A pallet stacker's leg ends in a pair of load rollers held in a rocking bogie. Two of these parts, one on each side, join the bogie to the leg. Distances run from the leg's end face and from the floor.

- Leg: solid steel, 104 mm wide, from 27 to 77.8 mm above the floor. Its last 60 mm is stepped in on both sides to take the parts.
- Bogie: 87.9 mm wide with its washers, on a 16 mm pin 98 mm beyond the leg's end and 40 mm up.
- An M6 stop screw in each part, 22 mm above the pin, limits the rocking.
- A nose block as high as the leg closes the end at 194 mm.
- Overall width stays within 104 mm. Keep 15 mm off the floor and below the lowered fork at 81.6 mm.
- The bogie pushes up with 6.1 kN, shared by two parts.
- 1,200 a year.

The 104 mm width less the bogie leaves 8 mm a side, so I use 7.94 mm plate. S355 welds well to the leg and nose. The part is a flat laser-cut profile, the same for all four places.

It works as a short cantilever. At the leg's end, 3,050 N x 98 mm on a section 50.8 mm high gives 88 MPa, which suits S355.

If the lower edge ran straight on at 27 mm, only 5 mm of plate would remain under the pin hole. I drop the edge to 17 mm around the bogie, which leaves 15 mm and still clears the floor limit. The drop starts with a slope from the leg's end, and its lower corners have a 20 mm radius, so it rides over small debris.

The 60 mm lap gives length for weld along the leg. The pin holes of each pair are reamed in line after welding, since welding may shift them.

CAD program (FreeCAD, mm):

```python
"""Roller cheek."""

import FreeCAD as App
import Part
from FreeCAD import Vector

PL5 = 7.94
PL32 = 50.8
LEG_Z = 27
LEG_H = PL32
LEG_END = 1128
LEG_LAP = 60
NOSE_Y = 1322
ROLLER_D = 80
BOGIE_Y = 1226
BOGIE_PIN = 16
ROCK_STOP = 22
RIGHT = Vector(1, 0, 0)


def make_roller_cheek():
    """Laps the leg's end and carries the bogie's pin. y starts at the truck's front cover, so the leg's end face lies at y = 1128; z starts at the floor."""
    start, top, low = LEG_END - LEG_LAP, LEG_Z + LEG_H, 17
    points = [(start, LEG_Z), (LEG_END, LEG_Z), (LEG_END + 30, low), (NOSE_Y - 24, low), (NOSE_Y, LEG_Z), (NOSE_Y, top), (start, top)]
    outline = Part.makePolygon([Vector(-PL5 / 2, y, z) for y, z in points + points[:1]])
    part = Part.Face(outline).extrude(RIGHT * PL5)

    # The two lower corners, across the plate
    corners = [e for e in part.Edges if abs(e.CenterOfMass.x) < 0.01 and abs(e.CenterOfMass.z - low) < 0.01]
    part = part.makeFillet(20, corners)

    pin = Part.makeCylinder(BOGIE_PIN / 2, PL5, Vector(-PL5 / 2, BOGIE_Y, ROLLER_D / 2), RIGHT)
    stop = Part.makeCylinder(6 / 2, PL5, Vector(-PL5 / 2, BOGIE_Y, ROLLER_D / 2 + ROCK_STOP), RIGHT)
    return part.cut(pin).cut(stop)


result = make_roller_cheek()
Part.show(result)
```
